- 6,000 a year, six on each robot.
- Covers the encoder on the rear face of a servo motor and protects it from knocks, dust and splashes.
- Datum: motor axis at the rear face, x toward the cable socket.
- The motor has four M4 threads on a circle of 98, at 45° to x.
- The circuit board reaches 35 from the axis, and 52 toward the socket.
- Socket: body 18 wide, from x = 38 to 56.6, its top 22 above the face. A spout of 12 leaves it along x, 14 above the face. Tightening the plug's nut twists the socket.
- A rubber seal, 2 thick, lies under the cap's rim and is to be squeezed to 1.5. It also fills the gap round the spout and is moulded to suit the cap.
- The motor's face may reach 70 °C.

A cover with a side opening, inner ribs and screw ears, needed 6,000 times a year, is a moulding. PC-ABS is tough and keeps its shape at 70 °C.

The plan is an octagon 84 mm across with a nose to x = 62 for the socket. Walls are 2.5 mm with 2° of draft. The cap is 28 mm high, which leaves 3.5 mm over the socket.

Four ears, the corners of a 90 mm square flange 4 mm thick, stand directly on the motor. The wall's rim ends 1.5 mm higher, so the ears set the seal's squeeze and not the screws' torque.

The opening for the spout runs down to the rim, so the cap drops over the fitted socket and the mould needs no slide. Its two halves shut on each other there, so the sides lean 4°.

Two ribs hang from the roof beside the socket, 0.2 mm clear at their roots, and take the nut's twist. They are 1.6 mm thick, to limit sink marks.

The model, in build123d:

```python
"""Encoder cap."""

import math
from build123d import *

X, Y, Z = Vector(1, 0, 0), Vector(0, 1, 0), Vector(0, 0, 1)
ADD, CUT = Mode.ADD, Mode.SUBTRACT


def facing(way, x=0, y=0, z=0, across=None):
    """The plane through a point that looks along an axis."""
    return Plane((x, y, z), x_dir=across or (Y if abs(way.X) else X), z_dir=way)


def polar(radius, angle, about=(0, 0)):
    return about[0] + radius * math.cos(math.radians(angle)), about[1] + radius * math.sin(math.radians(angle))


def circle(count, diameter, start=0):
    return tuple(polar(diameter / 2, start + 360 * k / count) for k in range(count))


def oblong(u0, u1, v0, v1, r=0):
    return [(u0, v0, r), (u1, v0, r), (u1, v1, r), (u0, v1, r)]


def octagon(across, r=0):
    return [(*p, r) for p in circle(8, across / math.cos(math.pi / 8), 22.5)]


CLEAR = {3: 3.2, 4: 4.5, 5: 5.5, 6: 6.6, 8: 9, 10: 11, 12: 13.5, 16: 17.5}
CAP_ACROSS, CAP_FLANGE, CAP_HEIGHT, CAP_WALL, CAP_NOSE, CAP_DRAFT = 84, 90, 28, 2.5, (62, 22), 2
CAP_SCREWS = circle(4, 98, 45)
CAP_EAR = 4
CAP_SEAL_FITTED = 1.5
NOTCH_HALF, NOTCH_HEIGHT, SHUT_OFF = 9.1, 22.1, 4  # the mould's halves shut on each other in the notch, so its sides lean more than the walls
NOTCH_LEAN = NOTCH_HEIGHT * math.tan(math.radians(SHUT_OFF))
SOCKET_NOTCH = [(-NOTCH_HALF - NOTCH_LEAN, 0), (NOTCH_HALF + NOTCH_LEAN, 0), (NOTCH_HALF, NOTCH_HEIGHT), (-NOTCH_HALF, NOTCH_HEIGHT)]


def corners(points):
    """For each corner (u, v, radius) of a closed outline: where its arc begins, its middle, its end and its centre."""
    out = []
    for before, here, after in zip([points[-1], *points], points, [*points[1:], points[0]]):
        p, radius = Vector(*here[:2]), here[2] if len(here) > 2 else 0
        a, b = (Vector(*before[:2]) - p).normalized(), (Vector(*after[:2]) - p).normalized()
        if radius:
            half, inward = math.acos(a.dot(b)) / 2, (a + b).normalized()
            centre = p + inward * (radius / math.sin(half))
            out.append((p + a * (radius / math.tan(half)), centre - inward * radius, p + b * (radius / math.tan(half)), centre))
        else:
            out.append((p, None, p, None))
    return out


def outline(points):
    """The face inside an outline with rounded corners."""
    bends = corners([p for p, following in zip(points, [*points[1:], points[0]]) if p != following])
    edges = []
    for (start, middle, end, _), following in zip(bends, [*bends[1:], bends[0]]):
        if middle is not None:
            edges.append(Edge.make_three_point_arc(start, middle, end))
        if (following[0] - end).length > 1e-6:
            edges.append(Edge.make_line(end, following[0]))
    face = Face(Wire(edges))
    return face if face.normal_at().Z > 0 else -face


def slab(plane, points, low, high, edge=0):
    solid = Solid.extrude(plane.offset(low) * outline(points), plane.z_dir * (high - low))
    if edge:
        solid = solid.fillet(edge, [e for f in solid.faces().filter_by(plane) for e in f.edges()])
    return solid


def pad(plane, points, low, high, edge=0, mode=ADD):
    """An outline extruded between two heights over a plane, with its rims rounded."""
    add(slab(plane, points, low, high, edge), mode=mode)


def inset(points, by):
    """A counter-clockwise outline moved inward."""
    out = []
    for before, here, after in zip([points[-1], *points], points, [*points[1:], points[0]]):
        p, radius = Vector(*here[:2]), here[2] if len(here) > 2 else 0
        a, b = (p - Vector(*before[:2])).normalized(), (Vector(*after[:2]) - p).normalized()
        q = p + Z.cross(a + b) * (by / (1 + a.dot(b)))
        out.append((q.X, q.Y, radius and radius - math.copysign(1, a.cross(b).Z) * by))
    return out


def tapered(plane, points, height, draft):
    top = inset(points, abs(height) * math.tan(math.radians(draft)))
    return Solid.make_loft([(plane * outline(points)).outer_wire(), (plane.offset(height) * outline(top)).outer_wire()], ruled=True)


def drafted(plane, points, height, draft=1.5, edge=0, mode=ADD):
    """A counter-clockwise outline extruded with draft, with its far rim rounded."""
    solid = tapered(plane, points, height, draft)
    if edge:
        solid = solid.fillet(edge, solid.faces().sort_by(Axis(plane.origin, plane.z_dir * height))[-1].edges())
    add(solid, mode=mode)


def rod(plane, d, low, high, at=(0, 0)):
    return Solid.make_cylinder(d / 2, high - low, Plane(plane.from_local_coords((*at, low)), plane.x_dir, plane.z_dir))


def boss(plane, d, low, high, points=((0, 0),), mode=ADD):
    add([rod(plane, d, low, high, p) for p in points], mode=mode)


def cap_plan():
    reach, half = CAP_NOSE
    eight = octagon(CAP_ACROSS, 8)
    waist = CAP_ACROSS / math.sqrt(2) - half
    return [(reach, -half, 5), (reach, half, 5), (waist, half, 3), *eight[1:7], (waist, -half, 3)]


def cap_outside():
    with BuildPart() as cap:
        drafted(Plane.XY, cap_plan(), CAP_HEIGHT, CAP_DRAFT, edge=3.5)
        drafted(Plane.XY, oblong(-CAP_FLANGE / 2, CAP_FLANGE / 2, -CAP_FLANGE / 2, CAP_FLANGE / 2, 10), CAP_EAR, CAP_DRAFT)
    return cap.part


def cap_inside():
    with BuildPart() as room:
        drafted(Plane.XY, inset(cap_plan(), CAP_WALL), CAP_HEIGHT - CAP_WALL, CAP_DRAFT, edge=1)
        drafted(Plane.XY, inset(cap_plan(), -0.3), CAP_SEAL_FITTED, CAP_DRAFT)  # room for the seal
        pad(Plane.YZ, SOCKET_NOTCH, CAP_NOSE[0] - 8, CAP_NOSE[0] + 1)
        for s in (-1, 1):  # ribs that hold the socket against the plug's nut
            drafted(facing(Z, 0, s * 10, CAP_HEIGHT - CAP_WALL), oblong(40, 56, -0.8, 0.8), -14, 1, mode=CUT)
        boss(Plane.XY, CLEAR[4], 0, CAP_EAR, CAP_SCREWS)
    return room.part


outside, inside = cap_outside(), cap_inside()
with BuildPart() as cap:
    add(outside)
    add(inside, mode=CUT)

result = cap.part
```
